In a robot's wrist, a hollow pinion turns the drive through 90° into an equal mitre gear: module 3, 24 teeth. A second, smaller pinion runs inside it.

Distances from the point where the axes cross:
- Outside: two 40 × 62 × 12 mm bearings at 45 and 87 mm; then an M40 × 1.5 lock nut with a tab washer, to 109 mm.
- Tail: a splined sleeve, module 1, 35 teeth, covers 110 to 141 mm.
- Inside: bearings 30 mm across at 32 to 50 mm and 26 mm across at 136 to 141 mm, each with a 1 mm shim on its inner side. A 17 mm shaft joins them.
- The inner pinion's head needs 45 mm diameter from 26 to 30 mm.
- Peak 104 N m; 1,300 rpm; grease.
- 500 a year; no gear grinder.

Everything here is nested, so the walls follow from the bearings on both sides. The piece is turned from 16MnCr5. Its teeth are milled and its spline hobbed, then the head is case-hardened and the seats are ground. At 72 mm pitch diameter the teeth run at 4.9 m/s.

The face is 12 mm wide. A 46 mm recess in the head clears the inner pinion. Nesting the gears takes just 45 mm, and more room would cost the teeth their rim. In a 50 mm recess the tooth gaps break through over the first 3 mm, so the teeth's inner ends have no rim, and at its floor the rim is only 1.3 mm thick. At 46 mm the gaps open only the first 0.8 mm, and the rim at the floor is 3.3 mm thick.

A 47 mm shoulder sets the first outer bearing, and the thread clamps both. A 6.2 mm slot takes the washer's tab. The 30 and 26 mm bores end 1 mm beyond their bearings for the shims, with a 23 mm bore between them.

The weakest plain section is the 32 mm relief before the spline. At peak torque it sees 22 MPa in shear.

CAD program (FreeCAD, mm):

```python
"""J5 bevel pinion."""

import math
import FreeCAD as App
import Part
from FreeCAD import Vector

BEARINGS = {5903: (17, 30, 18)}  # ISO 15
LEAD_IN = 0.5
TIGHT = 0.012
PRESSURE_ANGLE, MITRE_PLAY, SPLINE_PLAY = 20, 0.08, 0.02
SPLINE = {5: (1, 35)}  # module and teeth
MESH_SHIM = 1
LARGE_MITRE = (3, 24, 12)  # module, teeth and width
MITRE_RECESS = (46, 30.5)  # room for the small pair inside the large one; a wider one takes the rim from under the teeth
PINION_BEARING = 32  # where the J6 pinion's front bearing starts; its outer ring turns under load, and is shrunk into the J5 pinion
PINION_BEARING_END = PINION_BEARING + BEARINGS[5903][2]
# steps along z: (diameter, where it ends)
START = 41
OUTSIDE = [(47, 45), (40 + TIGHT, 97), (40, 110), (32, 120), (37, 141)]
INSIDE = [MITRE_RECESS, (30 - TIGHT, PINION_BEARING_END + MESH_SHIM), (23, 136 - MESH_SHIM), (26, 141)]
SPLINE_START, SPLINE_END = 120, 141
TAB_W = 6
TAB_FLOOR = 17.2
TAB_SLOT = (95.5, 145)  # it runs on through the spline
SEAM_ANGLE = 67.5  # the revolved faces' seam lies in a gap of both the bevel teeth and the spline


def closed(runs):
    """A wire from runs of points (one: a corner, three: an arc), joined by lines."""
    edges = []
    for run, after in zip(runs, runs[1:] + runs[:1]):
        if len(run) == 3:
            edges.append(Part.Arc(*run).toShape())
        if (run[-1] - after[0]).Length > 1e-6:
            edges.append(Part.LineSegment(run[-1], after[0]).toShape())
    return Part.Wire(edges)


def spin(profile):
    """Revolves corners (radius, z) about z."""
    points = [Vector(r, 0, z) for r, z in profile]
    face = Part.Face(Part.makePolygon(points + points[:1]))
    face.rotate(Vector(0, 0, 0), Vector(0, 0, 1), SEAM_ANGLE)
    return face.revolve(Vector(0, 0, 0), Vector(0, 0, 1), 360)


def steps(start, rows, sign):
    """Corners (radius, z) of a stepped outside (sign 1) or bore (-1), with a lead-in on each edge that looks toward an end."""
    corners, sizes = [], [sign * d for d, z in rows]
    for k, (d, end) in enumerate(rows):
        for z, way, others in ((start, 1, sizes[:k]), (end, -1, sizes[k + 1:])):
            rise = (sizes[k] - max(others)) / 2 if others else math.inf
            if rise > LEAD_IN + 0.2:
                corners += [(d / 2 - sign * LEAD_IN, z), (d / 2, z + way * LEAD_IN)][::way]
            else:
                corners.append((d / 2, z))
        start = end
    return corners


def turn():
    """The turned blank; the mitre gear's cones come before its steps."""
    outside = mitre_cones(START) + [(OUTSIDE[0][0] / 2, START)] + steps(START, OUTSIDE, 1)[2:]
    inside = steps(outside[0][1], INSIDE, -1)
    return spin(outside + inside[::-1])


def tooth_angle(module, count, radius, play):
    """Half the angle that an involute tooth takes up at a radius."""
    pressure = math.radians(PRESSURE_ANGLE)
    here = math.acos(min(module * count / 2 * math.cos(pressure) / radius, 1))
    return (math.pi / 2 - play / module) / count + math.tan(pressure) - pressure - math.tan(here) + here


def flank_point(module, count, radius, play):
    """A point on one side of the tooth gap that lies on +x."""
    angle = math.pi / count - tooth_angle(module, count, radius, play)
    return Vector(radius * math.cos(angle), radius * math.sin(angle), 0)


def opposite(point):
    return Vector(point.x, -point.y, point.z)


def open_gap(flank, module):
    beyond = flank[-1] + Vector(module, 0, 0)
    return [flank, [beyond], [opposite(beyond)], [opposite(p) for p in flank[::-1]]]


def tooth_gap(module, count, play):
    pitch = module * count / 2
    bottom, tip = pitch - 1.25 * module, pitch + 1.1 * module
    low = max(bottom, pitch * math.cos(math.radians(PRESSURE_ANGLE)))
    root, *flank = [flank_point(module, count, r, play) for r in (bottom, low, low + 0.45 * (tip - low), tip)]
    return closed([[root], *open_gap(flank, module), [opposite(root)]])


def around(gap, count):
    """The gaps of a gear or spline; a tooth stands on +x."""
    return [gap.rotated(Vector(0, 0, 0), Vector(0, 0, 1), (k + 0.5) * 360 / count) for k in range(count)]


def spline_gaps():
    module, count = SPLINE[5]
    gap = Part.Face(tooth_gap(module, count, SPLINE_PLAY))
    gap.translate(Vector(0, 0, SPLINE_START))
    return around(gap.extrude(Vector(0, 0, SPLINE_END - SPLINE_START)), count)


def mitre_point(height, share=1):
    """Radius and z of a point that stands so high over the pitch cone at the heel, at a share of the way from the apex."""
    module, count, width = LARGE_MITRE
    pitch = module * count / 2
    return (pitch + height / math.sqrt(2)) * share, (pitch - height / math.sqrt(2)) * share


def mitre_cones(back):
    """Face cone and back cone of a mitre gear's blank."""
    module, count, width = LARGE_MITRE
    toe = 1 - width * math.sqrt(2) / (module * count)
    return [mitre_point(module, toe), mitre_point(module), (module * count - back, back)]


def mitre_gap():
    """A tooth gap at the heel, with a round root, and the placement on the back cone that it lies in."""
    m, teeth, width = LARGE_MITRE
    count = teeth * math.sqrt(2)
    flank = [flank_point(m, count, m * (count / 2 + high), MITRE_PLAY) for high in (-0.7, 0.1, 1.1)]
    root = [opposite(flank[0]), Vector(m * (count / 2 - 1.25), 0, 0), flank[0]]
    place = App.Placement(Vector(0, 0, m * teeth), App.Rotation(Vector(0, 1, 0), 45))
    return [root, *open_gap(flank, m)], place


def mitre_gaps():
    """Straight bevel tooth gaps, tapering to the apex."""
    runs, place = mitre_gap()
    sections = [closed([[place.multVec(p) * f for p in run] for run in runs]) for f in (0.5, 1.05)]
    return around(Part.makeLoft(sections, True, True), LARGE_MITRE[1])


def tab_slot():
    r = (TAB_W + 0.2) / 2
    low, high = TAB_SLOT
    slot = closed([
        [Vector(TAB_FLOOR, r, low + r), Vector(TAB_FLOOR, 0, low), Vector(TAB_FLOOR, -r, low + r)],
        [Vector(TAB_FLOOR, -r, high - r), Vector(TAB_FLOOR, 0, high), Vector(TAB_FLOOR, r, high - r)],
    ])
    return Part.Face(slot).extrude(Vector(4, 0, 0))


def make_j5_bevel_pinion():
    pinion = turn()
    pinion = pinion.cut(spline_gaps())
    pinion = pinion.cut(mitre_gaps())
    return pinion.cut(tab_slot())


result = make_j5_bevel_pinion()
Part.show(result)
```
